- Holds the upper part of the side seam between the front and back halves of a robot's plastic skirt.
- Datum: the seam line, 670 mm above the floor.
- Both skins are 2.8 mm ABS and meet edge to edge. The skirt's outer half width is about 170 mm at 120 mm below the datum, 148 mm at the datum and 126 mm at 120 mm above.
- M4 screws come from outside through the back half, 11 mm behind the seam, 100 mm above and below the datum.
- The back half comes off often for service; the front half keeps the piece.
- One shape must serve the left and the right seam.
- A chair may knock the seam with 100 N at one screw.
- 400 a year, indoors.

The skirt is too thin for threads that are used at every service, so the seam needs a backing that holds metal inserts. This cleat laps 19 mm behind each half and is 240 mm long, which reaches 20 mm past each screw. Its bond on the front half is 19 × 240 mm. A 100 N knock at one screw acts 11 + 9.5 = 20.5 mm from the middle of that width, so it pries. If only the 40 mm of length round the screw carries it, the bond sees 100 / (19 × 40) = 0.13 MPa from the force and 100 × 20.5 / (40 × 19² / 6) = 0.85 MPa from the prying, together about 1 MPa at the seam. Methacrylate adhesive holds several times that on ABS and PETG.

It is 8 mm thick: 6 mm for the M4 insert and 2 mm spare. Its outer face follows the skirt's inside with 0.2 mm for adhesive, so it also holds the two skins flush.

There are four 5 mm holes, two along each edge. Turned half round about the upright axis, the cleat fits the other seam, and the unused pair lies behind the front skin. One file then covers both sides.

The curved, tapering face would need a mould of its own; printing on edge in PETG makes it without one.

The model, in build123d:

```python
"""Upper cleat, drawn in its place at the left seam. The origin lies on the floor in the robot's middle, 670 below the datum's height; z points up, the robot faces -y and +x is its left."""

import functools
import math
from bisect import bisect
from itertools import accumulate
from build123d import *

LEFT, RIGHT = 1, -1
SIDES = (LEFT, RIGHT)
FRONT, BACK, WHOLE = 1, -1, 0
FACING = Plane.XZ  # parting plane of skirt, torso and head; its normal points forward
FIGURE = [
    (0, 279, 224, 277, 3.2, 0, 3), (55, 283, 228, 280, 3.2, 0, 3), (170, 257, 216, 265, 3.1, 0, 3), (350, 212, 187, 226, 2.85, 0, 3),
    (530, 174, 159, 182, 2.6, 0, 3), (700, 143, 133, 141, 2.4, 0, 3), (790, 126, 117, 119, 2.3, 0, 3), (850, 111, 103, 103, 2.3, 0, 3),
    (900, 100, 90, 87, 2.3, 0, 2), (945, 98, 85, 78, 2.3, 0, 2), (990, 106, 89, 77, 2.35, 0, 2), (1040, 118, 99, 81, 2.45, 4, 2),
    (1085, 130, 107, 85, 2.5, 12, 2), (1120, 138, 105, 86, 2.5, 13, 2), (1165, 144, 87, 81, 2.4, 4, 2), (1198, 140, 68, 69, 2.2, 0, 2),
    (1218, 121, 57, 60, 2.1, 0, 1), (1232, 94, 53, 55, 2, 0, 0), (1249, 70, 51, 52, 2, 0, 0), (1272, 55, 51, 51, 2, 0, 0),
    (1300, 51, 51, 51, 2, 0, 0), (1350, 51, 51, 51, 2, 0, 0)]
SLEEVE = [
    (1086, 9, 9, 9, 2, 0, 2), (1090, 25, 25, 25, 2.1, 0, 2), (1100, 39, 39, 39, 2.2, 0, 2), (1118, 46, 47, 47, 2.3, 0, 2), (1155, 48, 49, 49, 2.3, 0, 2),
    (1186, 45, 46, 46, 2.3, 0, 2), (1206, 36, 35, 35, 2.2, 0, 2), (1216, 22, 21, 21, 2.1, 0, 2), (1219, 8, 8, 8, 2, 0, 2)]
HEAD = [
    (1266, 30, 60, 28, 2, 0, 1), (1293, 60, 85, 58, 2, 0, 1), (1320, 80, 101, 79, 2.05, 0, 1), (1365, 103, 116, 104, 2.1, 0, 1),
    (1410, 116, 123, 119, 2.15, 0, 1), (1455, 120, 122, 123, 2.15, 0, 1), (1495, 109, 108, 112, 2.1, 0, 1), (1530, 77, 76, 80, 2, 0, 1),
    (1552, 40, 40, 43, 2, 0, 1), (1560, 7, 7, 7, 2, 0, 1)]
BUST_PLACE, BUST_SPREAD = 0.42, 0.33  # shares of the half width
BROW, BROW_Z, BROW_SPREAD, BROW_WRAP = 7, 1504, 12, 0.15  # a ridge over the visor, which runs out at the temples
DRESS_WALL = 2.8
BOND = 0.2  # bond line and slip gap behind the skin
REACH = 700  # beyond any skin
SKIRT_TOP = 858
HEM_SCREW_Z, HEM_SCREW_Y, HEM_SCREW_X = 50, 125, 90  # two on each side and two behind
TORSO_BOTTOM = 910
SLEEVE_X = 158
COLLAR_Z = 1226
VISOR_SCREW = (99, 1435)
EAR_Y = 42
EAR_Z = 1438
HEAD_SCREW_Y = 10
HEAD_SCREW_Z = (1348, 1522)
SONAR_Z = 179
SONAR_PITCH = 120
HATCH = (210, 250)
HATCH_Z = 410
HATCH_SCREW_X = 70
HATCH_SCREW_IN = 11
CLEAT, CLEATS_Z, CLEAT_SCREW = (38, 240), (250, 670), (11, 100)  # its screws from the seam and from its middle
CHARGE_Z = 120
WAIST_SCREW, NAPE_SCREW = (48, 923), (60, 1203)  # x and z
SLEEVE_CLEAT_FROM = (148, 1166)
SLEEVE_SCREW = (10, 35)
INSERT_LONG = {3: 4, 4: 6}


@functools.cache
def faired(rows, count=600):
    """So many rows at even steps, on the natural cubic spline through the given ones."""
    steps = [math.dist(a[:6], b[:6]) for a, b in zip(rows, rows[1:])]
    knots, columns = [0, *accumulate(steps)], []
    for values in zip(*rows):
        bends = [0.0] * len(rows)
        for _ in range(30):
            for k, (g, h) in enumerate(zip(steps, steps[1:]), 1):
                turn = (values[k + 1] - values[k]) / h - (values[k] - values[k - 1]) / g
                bends[k] = (6 * turn - g * bends[k - 1] - h * bends[k + 1]) / (2 * (g + h))
        column = []
        for i in range(count):
            s = knots[-1] * i / (count - 1)
            k = min(bisect(knots, s), len(steps)) - 1
            t = (s - knots[k]) / steps[k]
            column.append((1 - t) * values[k] + t * values[k + 1] - steps[k] ** 2 * t * (1 - t) * ((2 - t) * bends[k] + (1 + t) * bends[k + 1]) / 6)
        columns.append(column)
    return list(zip(*columns))


def bust(across, side):
    return (side > 0) * sum(math.exp(-((across + s * BUST_PLACE) / BUST_SPREAD) ** 2) for s in SIDES)


def brow(across, side):
    return (side > 0) / (1 - across ** 2 / (1 + BROW_WRAP))


def arch(row, side, relief, count):
    """Points of one section on one side of the parting plane, from seam to seam."""
    u0, v0, u1, v1, above, below, fullness, swell, draft = row
    a, b, high = Vector(u0, v0), Vector(u1, v1), above if side > 0 else below
    lean, points = math.tan(math.radians(draft)) * high / ((b - a).length / 2), []
    for k in range(count):
        cos, sin = math.cos(k * math.pi / (count - 1)), math.sin(k * math.pi / (count - 1))
        radius = (abs(cos) ** fullness + abs(sin) ** fullness) ** (-1 / fullness)
        rise = radius * sin
        across = -radius * cos * (1 - lean * rise * (1 - rise) ** 2)
        points.append((a + b) / 2 + (b - a) / 2 * across + Vector(0, 0, side * rise * (high + swell * relief(across, side))))
    return points


def slope(line, k):
    if 0 < k < len(line) - 1:
        return line[k + 1] - line[k - 1]
    return line[1] * 4 - line[0] * 3 - line[2] if k == 0 else line[-1] * 3 - line[-2] * 4 + line[-3]


def inset_arches(rows, side, inset, *style):
    """The sections, moved inward along the surface's normal. The two end sections stay flat."""
    grid, out = [arch(row, side, *style) for row in rows], []
    for i, line in enumerate(grid):
        square, points = Vector(0, 0, 1).cross(line[-1] - line[0]).normalized(), []
        domed = abs(slope([g[len(line) // 2] for g in grid], i).normalized().dot(square)) < 0.5
        for k, p in enumerate(line):
            along = slope([g[k] for g in grid], i)
            q = p - slope(line, k).cross(along).normalized() * inset * side
            if i in (0, len(grid) - 1):
                off = (q - p).dot(square)
                q -= square * (off + inset * (1 if i else -1)) if domed else along * (off / along.dot(square))
            points.append(q)
        out.append(points)
    return out


def sculpted(rows, side, inset, past, at, count, style=(bust, 25)):
    """A solid lofted through rows: whole, or the half on one side with a drafted skirt that runs past the parting plane."""
    rows = [rows[round(k * (len(rows) - 1) / (count - 1))] for k in range(count)]
    spline = lambda points: Edge.make_spline(points, parameters=list(range(len(points))))
    wires = []
    for points, other in zip(inset_arches(rows, side or FRONT, inset, *style), inset_arches(rows, BACK, inset, *style)):
        a, b = (Vector(p.X, p.Y, -0.3 * side) for p in (points[0], points[-1]))
        if side:
            out, down = (b - a).normalized() * past * 0.07, Vector(0, 0, -side * past)
            rim = [b, b + out + down, a - out + down, a]
            closing = [Edge.make_line(p, q) for p, q in zip(rim, rim[1:])]
        else:
            closing = [spline([b, *other[-2:0:-1], a])]
        wires.append(at * Wire([spline([a, *points[1:-1], b]), *closing]))
    return Solid.make_loft(wires)


def upright(table, low=0, high=2000, x=0):
    rows = faired(tuple((x - half, z, x + half, z, *rest) for z, half, *rest in table))
    return [row for row in rows if low <= row[1] <= high]


def runs_past(inset):
    return 2 + 2.5 * max(inset, 0)


@functools.cache
def skirt_body(side, inset=0):
    return sculpted(upright(FIGURE, high=SKIRT_TOP + 30), side, inset, runs_past(inset), FACING, 30)


@functools.cache
def trunk_body(side, inset=0):
    return sculpted(upright(FIGURE, TORSO_BOTTOM - 22, COLLAR_Z + 40), side, inset, runs_past(inset), FACING, 36)


@functools.cache
def head_body(side, inset=0):
    rows = [(*row[:7], BROW * math.exp(-((row[1] - BROW_Z) / BROW_SPREAD) ** 2), row[8]) for row in upright(HEAD)]
    return sculpted(rows, side, inset, runs_past(inset), FACING, 30 if side == BACK else 50, (brow, 25))


@functools.cache
def sleeve_body(s, side, inset=0):
    return sculpted(upright(SLEEVE, x=s * SLEEVE_X), side, inset, runs_past(inset) + 0.4, FACING, 24)


def slab(x=(-REACH, REACH), y=(-REACH, REACH), z=(-REACH, 3 * REACH)):
    (x0, x1), (y0, y1), (z0, z1) = sorted(x), sorted(y), sorted(z)
    return Solid.make_box(x1 - x0, y1 - y0, z1 - z0, Plane((x0, y0, z0)))


def spot(body, start, way):
    """The plane that touches a body where a line from start leaves it; its normal points out."""
    point, normal = max(body.find_intersection_points(Axis(start, way)), key=lambda hit: hit[0].dot(Vector(way)))
    normal = normal if normal.dot(Vector(way)) > 0 else -normal
    return Plane(point, x_dir=Vector(0, 0, 1).cross(normal).normalized(), z_dir=normal).location


def level(place):
    """A place on the skin, turned so that its normal lies level."""
    sideways = place.x_axis.direction
    return Plane(place.position, x_dir=sideways, z_dir=sideways.cross(Vector(0, 0, 1))).location


@functools.cache
def spots(name):
    """Where screws, sensors, ears and the charging socket sit on the skin."""
    pair = lambda body, side, x, z: [spot(body, (s * x, 0, z), (0, -side, 0)) for s in SIDES]
    hem = lambda side: [level(spot(skirt_body(side), (0, -side * HEM_SCREW_Y, HEM_SCREW_Z), (s, 0, 0))) for s in SIDES]
    rise = math.radians(SLEEVE_SCREW[1])
    return {
        "front hem": lambda: hem(FRONT),
        "back hem": lambda: hem(BACK) + [level(place) for place in pair(skirt_body(BACK), BACK, HEM_SCREW_X, HEM_SCREW_Z)],
        "hem": lambda: spots("front hem") + spots("back hem"),
        "sleeve": lambda: [spot(sleeve_body(s, BACK), (s * SLEEVE_X, SLEEVE_SCREW[0], SLEEVE_CLEAT_FROM[1]), (s * math.cos(rise), 0, math.sin(rise))) for s in SIDES],
        "sonar": lambda: [spot(skirt_body(FRONT), ((k - 1.5) * SONAR_PITCH, 0, SONAR_Z), (0, -1, 0)) for k in range(4)],
        "charge": lambda: [spot(skirt_body(BACK), (0, 0, CHARGE_Z), (0, 1, 0))],
        "hatch": lambda: [p for s in (-1, 1) for p in pair(skirt_body(BACK), BACK, HATCH_SCREW_X, HATCH_Z + s * (HATCH[1] / 2 - HATCH_SCREW_IN))],
        "seam": lambda: [spot(skirt_body(BACK), (0, CLEAT_SCREW[0], z + k * CLEAT_SCREW[1]), (s, 0, 0)) for z in CLEATS_Z for s in SIDES for k in (-1, 1)],
        "belly": lambda: pair(trunk_body(FRONT), FRONT, *WAIST_SCREW),
        "loin": lambda: pair(trunk_body(BACK), BACK, *WAIST_SCREW),
        "nape": lambda: pair(trunk_body(BACK), BACK, *NAPE_SCREW),
        "visor": lambda: pair(head_body(FRONT), FRONT, *VISOR_SCREW),
        "head": lambda: [spot(head_body(BACK), (0, HEAD_SCREW_Y, z), (s, 0, 0)) for z in HEAD_SCREW_Z for s in SIDES],
        "ear": lambda: [spot(head_body(BACK), (0, EAR_Y, EAR_Z), (s, 0, 0)) for s in SIDES],
    }[name]()


def bore(places, d, deep=12, above=4):
    """Holes along the normals of places on the skin."""
    return [place * Solid.make_cylinder(d / 2, deep + above, Plane.XY.offset(-deep)) for place in places]


def insert_holes(places, d, wall):
    return bore(places, d + 1, wall + INSERT_LONG[d] + 6)


LINING = DRESS_WALL + BOND
k = 1

z, screws = CLEATS_Z[k], spots("seam")[4 * k:4 * k + 4]
with BuildPart() as part:
    add(skirt_body(WHOLE, LINING) & slab((0, REACH), (-CLEAT[0] / 2, CLEAT[0] / 2), (z - CLEAT[1] / 2, z + CLEAT[1] / 2)))
    add(skirt_body(WHOLE, LINING + INSERT_LONG[4] + 2), mode=Mode.SUBTRACT)
    add(insert_holes(screws[:2] + [Rot(0, 0, 180) * place for place in screws[2:]], 4, LINING), mode=Mode.SUBTRACT)

result = part.part
```
